- Carries four levers, pistons and springs of a small air gripper. Datum: central axis and underside, z up; one set every 90°.
- Lever: 4 mm thick, on a 2.5 m6 x 12 dowel at radius 11.2, z 8, loaded with up to 140 N. Boss R2.3; tail up to z 22.3; swings 14°. It stops against radius 11.4 above the pivot (open) and 10.5 below it (shut).
- Piston: 5.4 long, with 9 mm lip seal, radial at z 20.5. Crown rests at radius 4.9; stroke 3.08; lips 1 mm behind the crown; 8 bar.
- Spring: 3.5 mm, radial at z 2.9, inner end at radius 2.3.
- Shank: M8 x 0.75, 17 long, from the top face at z 38. It brings the air and pulls 13.3 kN. A 4 x 1.5 O-ring below it is squeezed to 1.2.
- Frame fork: 11 mm gap, 10 deep; two M4 screws 13.5 apart at z 34.
- 2 million cycles; 50 g at most; 1,000 a year.

Mass and sliding wear lead to 6061-T6, turned from bar, milled from four sides and hard anodised.

At full stroke a piston's outer face reaches radius 4.9 + 5.4 + 3.08 = 13.4, so a 30 mm body encloses it. The slots start at radius 11.4, and the seal's lips stop at 9.0, on whole wall. Lead-ins at 30° protect the lips during fitting.

Each slot is 4.15 wide to guide the lever. A recess to radius 8.7 clears its boss by 0.2.

Each dowel slides through a 2.52 guide into a 2.485 seat in both cheeks, up to a shoulder. A 1.6 hole behind it takes a punch. Four flutes shorten the way in for the dowels.

Crossed 2 mm airways at z 18 run under the O-ring's pocket to the cylinders. Two flats leave an 11 mm neck for the fork. The weak spot is there: 0.65 mm between screw hole and shank thread.

The model, in CadQuery:

```python
"""Body."""

from math import cos, radians, sin, sqrt, tan
import cadquery as cq

FINGER_ANGLES = (0, 90, 180, 270)
EDGE = 0.3  # broken edges and lead-ins
RIM = 0.2  # small chamfer at rims and at the mouths of holes
LEAD_ANGLE = 30  # of the lead-ins that a seal or a spring passes
BODY_D = 30
BODY_H = 38
NECK_H = 11.5
NECK_T = 11
LAND_W = 12  # what the flutes leave of the round, at each finger
FLUTE_R = 15
MOUNT_D = 4.2  # two holes for M4 screws
MOUNT_PITCH = 13.5
MOUNT_DOWN = 4
BORE_D = 9  # four radial cylinders, H8
BORE_Z = 20.5
BORE_FLOOR = 4.9  # from the axis; the piston's inner stop
BORE_LEAD = 0.35  # opens the mouth to 9.7, for lips of 9.3
SLOT_PLAY = 0.15  # beside the tail; anodising leaves 0.1 of it
SLOT_FLOOR = 11.4  # from the axis; the open stop of the tail, and beyond the seal's travel
STEP_FLOOR = 10.5  # at the slot's lower end; the toe lands on it when the finger shuts on nothing
RECESS_FLOOR = 8.7  # room for the finger's boss
RECESS_BOTTOM, RECESS_TOP = 4.4, 14.5
RECESS_CORNER = 1.5
RAMP_RISE, RAMP_R, RAMP_SWEEP = 0.25, 1.9, 8  # leads the seal's lip from the slot's floor into the closed cylinder
AIRWAY_D = 2
AIRWAY_Z = 18  # the cross airways pass under the shank's foot
PIVOT_R = 11.2
PIVOT_Z = 8
PIN_SIDES = (270, 180, 270, 180)
PIN_D = 2.5  # dowel DIN 6325, m6
PIN_MOUTH_D = 3  # counterbore that gives the pin a square start on the flute
PIN_MOUTH_AT = 6.4
PIN_MOUTH_POINT = 118  # its floor is a cone of this angle
PIN_GUIDE_D = 2.52  # the dowel slides into this, and stands square before it is pressed
PIN_SEAT_D = 2.485  # P7, reamed in line through both cheeks, 0.008 to 0.024 tight on the dowel
PIN_SEAT_AT = 4  # where the guide ends and the seat begins
PIN_STOP_AT = 5.2  # shoulder that the pin is pressed against
PUNCH_HOLE_D = 1.6  # through that shoulder, to drive the pin out
FINGER_T = 4
OPENER_DROP = 5.1  # below the pivot
OPENER_HOLE_D = 3.8  # keeps the loose spring upright and in place while the finger goes in
OPENER_FLOOR = 2.3  # from the axis
OPENER_LEAD = 0.1
FOOT_D, FOOT_PITCH = 8, 0.75  # M8 x 0.75
FOOT_L = 17  # engages 1.8 diameters, down into the full body; it is tapped as deep
FOOT_MOUTH_D = 8.5  # in the neck
GLAND_H = 1.2  # room under the shank's foot; squeezes the 1.5 O-ring by 20%
BODY_R = BODY_D / 2
SLOT_W = FINGER_T + SLOT_PLAY
SHOULDER_Z = BODY_H - NECK_H
LAND_X = sqrt(BODY_R**2 - (LAND_W / 2) ** 2)
FLUTE_CENTRE = (LAND_X + LAND_W / 2) / sqrt(2) + sqrt(FLUTE_R**2 - (LAND_X - LAND_W / 2) ** 2 / 2)
SLOT_VEE = sqrt(BODY_R**2 - (SLOT_W / 2) ** 2) - SLOT_W / 2 - EDGE  # apex of the vee that chamfers a slot's edges
LEAD_SLOPE = tan(radians(LEAD_ANGLE))
RAMP_PATH_R = BORE_D / 2 + RAMP_RISE - RAMP_R
OPENER_H = PIVOT_Z - OPENER_DROP
FOOT_CORE = FOOT_D - FOOT_PITCH
FOOT_HOLE_DEPTH = FOOT_L + GLAND_H


def polar(radius, angle, z):
    return (radius * cos(radians(angle)), radius * sin(radians(angle)), z)


def side_plane(angle, distance, z=0):
    """The plane that faces the finger at that angle: x across the slot, y up, z outward."""
    return cq.Workplane(cq.Plane(polar(distance, angle, z), polar(1, angle + 90, 0), polar(1, angle, 0)))


def pin_plane(angle, side, distance):
    """The plane at that distance from the middle of that finger's slot, on its pivot; z points to that side."""
    origin = cq.Vector(*polar(PIVOT_R, angle, PIVOT_Z)) + cq.Vector(*polar(distance, side, 0))
    return cq.Workplane(cq.Plane(origin, (0, 0, 1), polar(1, side, 0)))


body = cq.Workplane("XY").circle(BODY_R).extrude(BODY_H).edges("%CIRCLE").chamfer(RIM)

# neck flats and flutes
body = (
    body.copyWorkplane(cq.Workplane("XY", origin=(0, 0, SHOULDER_Z)))
    .rarray(NECK_T + BODY_R, 1, 2, 1)
    .rect(BODY_R, BODY_D)
    .cutBlind(NECK_H)
    .copyWorkplane(cq.Workplane("XY"))
    .polarArray(FLUTE_CENTRE, 45, 360, len(FINGER_ANGLES))
    .circle(FLUTE_R)
    .cutBlind(BODY_H)
)

# mounting holes
for angle in (0, 180):
    body = (
        body.copyWorkplane(side_plane(angle, NECK_T / 2, BODY_H - MOUNT_DOWN))
        .pushPoints([(-MOUNT_PITCH / 2, 0), (MOUNT_PITCH / 2, 0)])
        .cskHole(MOUNT_D, MOUNT_D + 2 * RIM, 90, NECK_T)
    )

# cylinders, with a lead-in round each mouth
for angle in FINGER_ANGLES:
    body = body.copyWorkplane(side_plane(angle, BORE_FLOOR, BORE_Z)).circle(BORE_D / 2).cutBlind(BODY_R)
    wall = body.faces(cq.selectors.NearestToPointSelector(polar(PIVOT_R, angle, BORE_Z)))
    mouth = wall.edges("%BSPLINE")
    # the first length of a chamfer lies on the first face of its edge; the long one belongs on the wall
    first_face = mouth.val().ancestors(body.findSolid(), "Face").Faces()[0]
    if first_face.isSame(wall.val()):
        body = mouth.chamfer(BORE_LEAD / LEAD_SLOPE, BORE_LEAD)
    else:
        body = mouth.chamfer(BORE_LEAD, BORE_LEAD / LEAD_SLOPE)

recess = cq.Sketch().rect(SLOT_W, RECESS_TOP - RECESS_BOTTOM).vertices().fillet(RECESS_CORNER)
ramp_outer, ramp_inner = RAMP_PATH_R + RAMP_R, RAMP_PATH_R - RAMP_R
ramp_start, ramp_end = 270 - RAMP_SWEEP, 270 + RAMP_SWEEP

for angle, side in zip(FINGER_ANGLES, PIN_SIDES):
    # finger slot with chamfered edges, its step and the recess for the boss
    for floor, height in ((SLOT_FLOOR, BORE_Z), (STEP_FLOOR, PIVOT_Z)):
        body = body.copyWorkplane(side_plane(angle, floor)).rect(SLOT_W, 2 * height).cutBlind(BODY_R)
    body = (
        body.copyWorkplane(side_plane(angle, RECESS_FLOOR, (RECESS_BOTTOM + RECESS_TOP) / 2))
        .placeSketch(recess)
        .cutBlind(BODY_R)
    )
    vee = cq.Workplane("XY").moveTo(SLOT_VEE + SLOT_W, 0).polygon(4, 2 * SLOT_W).extrude(BORE_Z)
    body = body.cut(vee.rotate((0, 0, 0), (0, 0, 1), angle))
    # ramp for the seal, where the slot's floor meets the cylinder
    body = (
        body.copyWorkplane(side_plane(angle, SLOT_FLOOR, BORE_Z))
        .moveTo(*polar(ramp_outer, ramp_start, 0)[:2])
        .threePointArc(polar(ramp_outer, 270, 0), polar(ramp_outer, ramp_end, 0))
        .tangentArcPoint(polar(ramp_inner, ramp_end, 0), relative=False)
        .tangentArcPoint(polar(ramp_inner, ramp_start, 0), relative=False)
        .tangentArcPoint(polar(ramp_outer, ramp_start, 0), relative=False)
        .close()
        .cutBlind(-2 * RAMP_RISE / LEAD_SLOPE, taper=LEAD_ANGLE)
    )
    # airway and spring hole
    body = (
        body.copyWorkplane(side_plane(angle, 0, AIRWAY_Z))
        .circle(AIRWAY_D / 2)
        .cutBlind(BORE_FLOOR)
        .copyWorkplane(side_plane(angle, STEP_FLOOR, OPENER_H))
        .cskHole(OPENER_HOLE_D, OPENER_HOLE_D + 2 * OPENER_LEAD, 2 * LEAD_ANGLE, STEP_FLOOR - OPENER_FLOOR)
    )
    # pin hole: mouth and guide from one side, seat up to its shoulder, punch hole and its mouth from the other
    pin_mouth = pin_plane(angle, side, PIN_MOUTH_AT)
    body = (
        body.copyWorkplane(pin_mouth)
        .circle(PIN_MOUTH_D / 2)
        .cutBlind(BODY_R - PIN_MOUTH_AT)
        .copyWorkplane(pin_mouth)
        .cskHole(PIN_GUIDE_D, PIN_MOUTH_D, PIN_MOUTH_POINT, PIN_MOUTH_AT - PIN_SEAT_AT)
        .copyWorkplane(pin_mouth)
        .hole(PIN_SEAT_D, PIN_MOUTH_AT + PIN_STOP_AT)
        .copyWorkplane(pin_plane(angle, side + 180, BODY_R))
        .cboreHole(PUNCH_HOLE_D, PIN_D, BODY_R - PIN_MOUTH_AT, BODY_R)
    )

# thread for the shank's foot, whose floor takes the seal, and the airway down to the cylinders
top = cq.Workplane("XY", origin=(0, 0, BODY_H))
body = (
    body.copyWorkplane(top)
    .cskHole(FOOT_D, FOOT_MOUTH_D, 90, FOOT_L)
    .copyWorkplane(top)
    .hole(FOOT_CORE, FOOT_HOLE_DEPTH)
    .copyWorkplane(top)
    .hole(AIRWAY_D, BODY_H - AIRWAY_Z + AIRWAY_D / 2 + EDGE)
)

result = body
```
